Twin nose wheels of an aircraft are wedged between two shoes with 45° treads and this part, which a cylinder slides towards them. The aircraft is then lifted in that grip.

- Tyres: 340 to 500 mm diameter, up to 600 mm across the pair. Nose load 25 kN; pushing the aircraft adds 12.5 kN, level. Lifted, the whole grip tilts by up to 14.5°, with the shoes' end up.
- Above about 320 mm from the ground, a torque link 220 mm wide must pass at the middle.
- Behind it stand four welded ribs, 15 mm thick, their inner faces 140 and 295 mm each side of the middle.
- Two guide tubes of 60 mm diameter run beside it, 385 mm from the middle and 150 mm above the ground. The side arms are 860 mm apart.
- Two plastic slide pads are screwed to its face with M6.
- It must clear the ground when lowered. Outdoor use.
- 40 a year.

All the tyres should meet one flat slope. At 50° a 340 mm tyre touches 61 mm above the ground and a 500 mm tyre at 89 mm. The lip can then end at 35 mm. At 40° the smallest tyre would touch at 40 mm, almost on the lip.

Against 45° shoes, a 50° face takes 25 / (sin 50° + cos 50°) = 17.7 kN when level, and about 28 kN when tilted and pushing. Each tyre bears between two ribs, 140 mm apart. On a strip 150 mm wide, 8 mm plate then sees about 150 MPa, so 8 mm S355 is enough.

The plate is laser-cut, bent at the knee to 78° and rolled back at the top on a 72 mm radius, so its end points away from the aircraft. The steep upper part keeps it short.

Below, it is 700 mm wide and passes the guide tubes by 5 mm. Higher up it widens to 780. A notch 260 mm wide, opening to 334, clears the torque link. Eight M6 threads hold the pads.

CAD program (build123d, mm):

```python
"""Ramp."""

import math
from build123d import *

SIDES = (1, -1)  # right, left
X, Y, Z = Vector(1, 0, 0), Vector(0, 1, 0), Vector(0, 0, 1)
UP = (Align.CENTER, Align.CENTER, Align.MIN)
EDGE_BREAK = 0.3  # on the cut edges of the plates and sheets that a hand meets
RAMP_T, RAMP_LIP, RAMP_KNEE, RAMP_TOP, RAMP_END, RAMP_SLOPES = 8, 35, (703, 183), 378, 813, (50, 78)
KNEE_R, ROLL_R, RAMP_HALF, RAMP_LOW_HALF, RAMP_STEP = 20, 72, 390, 350, 45
NOTCH_LOW, NOTCH_HIGH, NOTCH_DROP = 130, 167, 1
PAD_SCREW_X = (180, 255)
PAD_SCREW_RUN = (-150, 75)


def polar(r, angle, about=(0, 0)):
    return (about[0] + r * math.cos(math.radians(angle)), about[1] + r * math.sin(math.radians(angle)))


def cos(angle):
    return math.cos(math.radians(angle))


def tan(angle):
    return math.tan(math.radians(angle))


def outline(*corners):
    """A closed outline through corners (x, y) or (x, y, radius)."""
    with BuildSketch() as sketch:
        Polygon(*[c[:2] for c in corners], align=None)
        for x, y, radius in [c for c in corners if len(c) == 3]:
            fillet(sketch.vertices().sort_by_distance((x, y, 0))[0], radius)
    return sketch.sketch


def aim(point, way, across=None):
    """A place whose z axis points along way."""
    way = Vector(way)
    return Plane(point, x_dir=across or (Y if abs(way.X) > 0.9 else X), z_dir=way).location


def rod(d, start, end, at=(0, 0, 0), way=Z, mode=Mode.ADD):
    """A round bar or bore from start to end along way."""
    with Locations(aim(Vector(at) + Vector(way) * start, way)):
        Cylinder(d / 2, end - start, align=UP, mode=mode)


def bore(d, start, end, at=(0, 0, 0), way=Z):
    rod(d, start, end, at, way, Mode.SUBTRACT)


def break_bent_edges(part, thickness):
    """Breaks a bent sheet's outline on both faces; the corners across its thickness stay."""
    def is_cut(edge):
        first, second = (face.normal_at(edge @ 0.5) for face in part.faces() if edge in face.edges())
        return first.get_angle(second) > 45 and edge.length > thickness + EDGE_BREAK

    chamfer(part.edges().filter_by(is_cut), EDGE_BREAK)


def ramp_line(out):
    """Lip, knee, crown and end of the ramp's profile (y, z), that far out from its face."""
    low, high = RAMP_SLOPES
    lip = (RAMP_KNEE[0] - (RAMP_KNEE[1] - RAMP_LIP) / tan(low), RAMP_LIP)
    crown = (RAMP_KNEE[0] + (RAMP_TOP - RAMP_KNEE[1]) / tan(high), RAMP_TOP)
    return [polar(out, 90 + low, lip), (*polar(out / cos((high - low) / 2), 90 + (low + high) / 2, RAMP_KNEE), KNEE_R - out),
            (*polar(out / cos(high / 2), 90 + high / 2, crown), ROLL_R + out), (RAMP_END, RAMP_TOP + out)]


def on_ramp(run, out=0):
    """Point (y, z) and normal of the ramp's face, that far up from the knee (down, if negative)."""
    slope = RAMP_SLOPES[run > 0]
    return polar(out, 90 + slope, polar(run, slope, RAMP_KNEE)), polar(1, 90 + slope)


ROLL_AT = (ramp_line(0)[2][0] + ROLL_R * tan(RAMP_SLOPES[1] / 2), RAMP_TOP - ROLL_R)


def ramp_notch():
    """Room for the landing gear's torque link; it widens evenly round the rolled top."""
    sweep_angle, steps = RAMP_SLOPES[1], 6
    planes = [Plane((0, *polar(ROLL_R, 90 + a, ROLL_AT)), x_dir=X, z_dir=(0, *polar(1, a))) for a in [sweep_angle * (1 - k / steps) for k in range(steps + 1)]]
    with BuildPart() as notch:
        for k, plane in enumerate(planes):
            with BuildSketch(plane):
                Rectangle(2 * (NOTCH_LOW + (NOTCH_HIGH - NOTCH_LOW) * k / steps), 30)
        loft()
        for plane, half, length in ((planes[0], NOTCH_LOW, -NOTCH_DROP), (planes[-1], NOTCH_HIGH, 30)):
            with BuildSketch(plane):
                Rectangle(2 * half, 30)
            extrude(amount=length)
    return notch.part


PAD_SCREWS = [(x, *on_ramp(run)) for x in PAD_SCREW_X for run in PAD_SCREW_RUN]  # x, (y, z), normal

with BuildPart() as ramp:
    extrude(Plane.YZ * outline(*ramp_line(0), *ramp_line(-RAMP_T)[::-1]), amount=RAMP_HALF, both=True)
    add(ramp_notch(), mode=Mode.SUBTRACT)
    with BuildSketch(Plane((0, *on_ramp(RAMP_STEP)[0]), x_dir=X, z_dir=(0, *polar(1, RAMP_SLOPES[1])))):  # narrower between the guides
        with Locations(*[(s * (RAMP_LOW_HALF + 50), 0) for s in SIDES]):
            Rectangle(100, 400)
    extrude(amount=-400, mode=Mode.SUBTRACT)
    break_bent_edges(ramp, RAMP_T)
    for s in SIDES:
        for x, point, normal in PAD_SCREWS:
            bore(6, -RAMP_T, 0, (s * x, *point), (0, *normal))  # M6

result = ramp.part
```
